A radio-controlled quadcopter, flown across a room at 35 MHz, needs a whip aerial that stands up from its circuit board. A trailing wire would be caught by the blades.

- It stands in a 0.8 mm hole in a board 1.6 mm thick.
- Under the board it is soldered to the receiver's lead. The frame lies 8.5 mm below the board, and a sleeved fuse on the frame leaves 5.5 mm of room there.
- It may reach up to 230 mm above the board's underside.
- The nearest blade tip passes 28 mm away, about 20 mm above the board's underside.
- The craft tips over now and then, and the whip must spring straight again. When the craft lies on its back, about 27 mm are left between the board's top and the floor.
- Students bend over the craft, so the top must not be a bare point.

One is needed a year.

The wire must be springy and take solder. Tinned music wire does both, whereas stainless spring wire solders badly. At 0.3 mm it passes the 0.8 mm hole, and solder fills the rest.

The wire is that thin because of the floor. When the craft lies on its back, the floor bends the whip to a radius of about 27 / 1.2 = 22 mm. Hard nickel silver of 0.6 mm, which takes solder too, would stay bent: it would have to bear 135,000 x 0.3 / 22 = 1840 MPa, and it yields at about 600 MPa. The music wire sees 206,000 x 0.15 / 22 = 1400 MPa, of the 2500 MPa or so that break it, and springs straight. It is still stiff enough to stand: even held level, it sags by only about 11 mm at its top. The silicone sleeve round the whip's foot has a bore of 0.5 mm and doesn't grip so thin a wire, so a dab of neutral silicone sealant holds it to the board.

It starts 3 mm below the board, which gives the receiver's lead something to be soldered to and stays 2.5 mm clear of the fuse. From there it runs straight for 185 mm. That is a small part of a wavelength at 35 MHz, so range is given up for a whip that stays upright. Across a room this should do, but it has to be tried.

The top is curled through three quarters of a turn at 3 mm radius, and a last 2 mm points back at the stem. An eye or a hand meets a round loop and not the cut end. The loop's top is 185 mm above the board's underside, within the limit. Bending one wire in one plane makes the whole part.

CAD program (CadQuery, mm):

```python
"""Aerial. z = 0 is the wire's lower end, 3 mm below the board's underside."""

import cadquery as cq

AERIAL_D = 0.3  # tinned music wire; springs straight after the floor has bent it to a radius of 22
AERIAL_L = 185
AERIAL_CURL, AERIAL_END = 3, 2  # turns the cut end inward, away from eyes

path = (
    cq.Workplane("XZ")
    .lineTo(0, AERIAL_L)
    .threePointArc((AERIAL_CURL, AERIAL_L + AERIAL_CURL), (AERIAL_CURL, AERIAL_L - AERIAL_CURL))
    .lineTo(AERIAL_CURL - AERIAL_END, AERIAL_L - AERIAL_CURL)
)
aerial = cq.Workplane("XY").circle(AERIAL_D / 2).sweep(path)

result = aerial
```
